In an oxygen flow meter, a ceramic sensor blade has to pass from a 16 mm bore to the dry side, and this piece holds it and closes the pipe's Ø10 side opening. Taking the pipe's axis as z 0, the pipe's flat seat is at z 15 with a Ø14 counterbore for an 11 × 1.5 O-ring and M3 holes at x −8 and 9, y ±6; the blade is 0.8 mm thick with 0.1 mm of glaze on one face, 8 mm wide along the pipe up to shoulders at z 7 and 6.4 mm wide above, and is sealed in with poured epoxy. A circuit board stands above on 5 mm spacers, held by two M3 screws at x ±11, y 0 that reach 3.4 mm in, the test pressure is 25 bar, and 3,000 pieces a year are needed.

The piece must seal twice: to the pipe by the O-ring, and to the blade by epoxy. I turn it from 316L bar, which suits oxygen and gives a turned face for the ring.

A Ø28 flange, 4 mm thick, covers the counterbore and holds all six screws. At 25 bar the ring's 154 mm² gives 385 N, at most 102 N on each of the four clamping screws. The board's screws end inside the flange.

The Ø9.9 stem fills the opening down to z 7, where the blade's shoulders bear on it. A 7.2 × 1.1 mm slit leaves 0.15 mm beside each face of the blade, enough for the glaze, and 0.4 mm of steel contact at each shoulder.

Above a 2.5 mm floor the slit opens into a Ø8 well for the epoxy, open upward for pouring. A Ø9 groove, 1.5 mm high, locks the epoxy in. It lies at flange height, because the stem wall is only 0.95 mm.

The model, in OpenSCAD:

```openscad
// Sensor carrier.

$fn = 96;

eps = 0.01;

ROOT_R = 0.3;
M3 = 3;
CLEAR_M3 = 3.4;
SEAT_Z = 15;
OPENING_D = 10;
SEAT_SCREWS = [for (x = [-8, 9], side = [-1, 1]) [x, side * 6]];
FLANGE_D = 28;
FLANGE_T = 4;
CARRIER_Z = SEAT_Z + FLANGE_T;
STEM_D = OPENING_D - 0.1;
STEM_END = 7;
WELL_D = 8;
WELL_FLOOR = 9.5;
ANCHOR_D = 9;
ANCHOR_W = 1.5;
ANCHOR_Z = SEAT_Z + 1;
SLIT_L = 7.2;  // with room for the glaze over the blade's tracks
SLIT_W = 1.1;
POSTS = [[-11, 0], [11, 0]];

// The room in the carrier that blade and potting fill.
module well() {
    translate([0, 0, STEM_END - eps])
        linear_extrude(WELL_FLOOR - STEM_END + 2 * eps)
            hull()
                for (side = [-1, 1])
                    translate([side * (SLIT_L - SLIT_W) / 2, 0])
                        circle(d = SLIT_W);
    translate([0, 0, WELL_FLOOR])
        cylinder(d = WELL_D, h = CARRIER_Z - WELL_FLOOR + eps);
    translate([0, 0, ANCHOR_Z])
        cylinder(d = ANCHOR_D, h = ANCHOR_W);
}

module stem() {
    translate([0, 0, STEM_END])
        rotate_extrude()
            polygon([
                [0, 0],
                [STEM_D / 2 - ROOT_R, 0],
                [STEM_D / 2, ROOT_R],
                [STEM_D / 2, SEAT_Z - STEM_END + eps],
                [0, SEAT_Z - STEM_END + eps]
            ]);
}

module flange_holes(places, d) {
    for (p = places)
        translate([p[0], p[1], SEAT_Z - eps])
            cylinder(d = d, h = FLANGE_T + 2 * eps);
}

module carrier() {
    difference() {
        union() {
            translate([0, 0, SEAT_Z])
                cylinder(d = FLANGE_D, h = FLANGE_T);
            stem();
        }
        well();
        flange_holes(SEAT_SCREWS, CLEAR_M3);
        flange_holes(POSTS, M3);
    }
}

carrier();
```
